This cover protects the air parts on top of a carton gripper and lets their exhaust out quietly; positions count from the gripper's deck below the robot's tool axis. An 88 x 94 mm plate lies on it at 41 mm, four M5 screws pass down in 8 mm metal sleeves at x = ±37, y = ±40, each 40 mm long and standing on the flange of a threaded insert, 9 mm across and 1 mm high, a vacuum switch 28 mm wide and 34 mm high must be readable at the +x side, centred on y = 10, and an air inlet 16 mm wide and 25 mm high comes out at x = 10, y = 48. Two diffusers end at y = -72, 17 mm up, and blow about 254 l/min plus the air drawn in toward -y through felt 56 x 32 x 10 mm; the cover must stay within x = ±70 and y = -150 to 110, indoors, and 4,000 are needed a year.

I mould this as one open box in PBT-GF30, 2.5 mm thick with 1° of draft. The part under the plate is 90 x 96 mm at the deck. A nose runs on to y = -116, which leaves room for the felt and a space in which the exhaust can spread.

Six slots of 4.6 x 10 mm let the air out. They give about 270 mm², so the supply air alone leaves at some 16 m/s. The bars between them keep the felt in and fingers out.

The openings for switch and air inlet run down to the open edge. They come out with the core, and the cover lifts straight off over both parts. Only the slots, with the raised frame round them, need a slide. The slots open outward by 1° a side, since parallel sides would rub on the slide as it draws.

Pillars surround the four sleeves with a little play. The screws clamp on metal and don't squeeze the plastic. Sleeve and insert flange together are 41 mm high; a cover of that same height, moulded a little taller, would take their force. Cover and pillars are therefore 40 ± 0.2 mm high, which stays clear of the plate even where a sleeve is 0.1 mm short. Two strips of soft foam, 2 mm thick and stuck on top of the cover between the sleeves, fill the gap of 0.7 to 1.3 mm under the plate and keep the cover from rattling. Over their lowest 1.5 mm the pillars' bores open to 10 mm and clear the insert flanges by 0.5 mm a side; without that step they would clear them by only 0.1 mm, too little for four places at once.

CAD program (build123d, mm):

```python
"""Ejector housing."""

from build123d import *

UNIT_WIDTH, UNIT_LENGTH, UNIT_CORNER = 90, 96, 8
ADAPTER, DECK_Z = 6, -47  # thickness of the plate; DECK_Z, NOSE_TOP and WINDOW_Z count from the robot's tool face, 47 mm above the deck
PLATE_GAP = 1  # between cover and plate, so that the screws clamp only the sleeves; soft foam fills it
UNIT_SCREWS = (74, 80)
SLEEVE = 8
NOSE_WIDTH, NOSE_END, NOSE_TOP, NOSE_EDGE = 88, -116, -8, 9
VENT, VENT_PITCH, WINDOW_PITCH, WINDOW_Z = (4.6, 10), 6, 24, -28  # three vents to a window
BEZEL, BEZEL_HEIGHT, BEZEL_WALL = (50, 17), 1.5, 2  # a raised frame round both windows
NOSE_SEAMS = ((-100, 0.6, 0.4), (-60, 3, 0.8))  # y, width and depth: round the end of the nose, and at its root
UNIT_WALL = 2.5
JET_Z = 17
VALVE_INLET_X = 10
SWITCH, SWITCH_AT = (19, 28, 34), (35, 10)
ON = (Align.CENTER, Align.CENTER, Align.MIN)


def grid(dx, dy, z):
    return [Pos(i * dx / 2, j * dy / 2, z) for i, j in ((1, 1), (-1, 1), (-1, -1), (1, -1))]


def unit_body(inset):
    """The cover's body, from the gripper's deck at z = 0: the box under the plate and the nose that holds the felt."""
    with BuildPart() as body:
        with BuildSketch():
            with Locations((0, NOSE_END / 2)):
                RectangleRounded(NOSE_WIDTH - 2 * inset, -NOSE_END - 2 * inset, NOSE_EDGE + 5 - inset)
        extrude(amount=NOSE_TOP - DECK_Z - inset, taper=1)
        fillet(body.faces().sort_by(Axis.Z)[-1].edges(), NOSE_EDGE - inset)
        with BuildSketch():
            RectangleRounded(UNIT_WIDTH - 2 * inset, UNIT_LENGTH - 2 * inset, UNIT_CORNER - inset)
        extrude(amount=-ADAPTER - DECK_Z - PLATE_GAP - inset, taper=1)
    return body.part


def nose_seam(y, width, depth):
    with BuildPart() as seam:
        with BuildSketch():
            with Locations((0, y)):
                Rectangle(UNIT_WIDTH, width)
        extrude(amount=-DECK_Z, taper=-0.6)
        add(unit_body(depth), mode=Mode.SUBTRACT)
    return seam.part


def nose_bezel():
    with BuildPart() as bezel:
        for inset, taper, mode in ((0, 3, Mode.ADD), (BEZEL_WALL, -3, Mode.SUBTRACT)):
            with BuildSketch(Plane.XZ.offset(-NOSE_END - 1)):
                with Locations((0, WINDOW_Z - DECK_Z)):
                    RectangleRounded(BEZEL[0] - 2 * inset, BEZEL[1] - 2 * inset, 4 - inset)
            extrude(amount=1 + BEZEL_HEIGHT, taper=taper, mode=mode)
    return bezel.part


def unit_skin():
    """The outside, with the seams round the nose and the frame round its windows."""
    with BuildPart() as skin:
        add(unit_body(0))
        add([nose_seam(*seam) for seam in NOSE_SEAMS], mode=Mode.SUBTRACT)
        add(nose_bezel())
    return skin.part


def unit_room():
    height = -ADAPTER - DECK_Z - PLATE_GAP
    with BuildPart() as room:
        add(unit_body(UNIT_WALL))
        with Locations(*grid(*UNIT_SCREWS, 0)):  # pillars round the four long screws
            Cone(6.6, 7.1, height, align=ON, mode=Mode.SUBTRACT)
            Cone(SLEEVE / 2 + 0.6, SLEEVE / 2 + 0.1, height, align=ON)
            Cone(5.03, 5, 1.5, align=ON)  # round the flange of the insert
    return room.part


def unit_notches():
    """Open toward the deck: for the vacuum switch and for the air inlet."""
    with BuildPart() as notches:
        with BuildSketch():
            with Locations((UNIT_WIDTH / 2, SWITCH_AT[1])):
                Rectangle(12, SWITCH[1] + 2)
        extrude(amount=SWITCH[2] + 0.4, taper=1)
        with BuildSketch():
            with Locations((VALVE_INLET_X, UNIT_LENGTH / 2)):
                Rectangle(18, 12)
        extrude(amount=JET_Z + 8.4, taper=1)
    return notches.part


def unit_windows():
    with BuildPart() as windows:
        with BuildSketch(Plane.XZ.offset(-NOSE_END - UNIT_WALL - 1)):  # just inside the wall
            with Locations(*[(x, WINDOW_Z - DECK_Z) for x in (-WINDOW_PITCH / 2, WINDOW_PITCH / 2)]):
                with GridLocations(VENT_PITCH, 0, 3, 1):
                    RectangleRounded(*VENT, 1)
        extrude(amount=10, taper=-1)  # wider outward, for the slide
    return windows.part


with BuildPart() as housing:
    add(unit_skin())
    for room in (unit_room(), unit_notches(), unit_windows()):
        add(room, mode=Mode.SUBTRACT)

result = housing.part
```
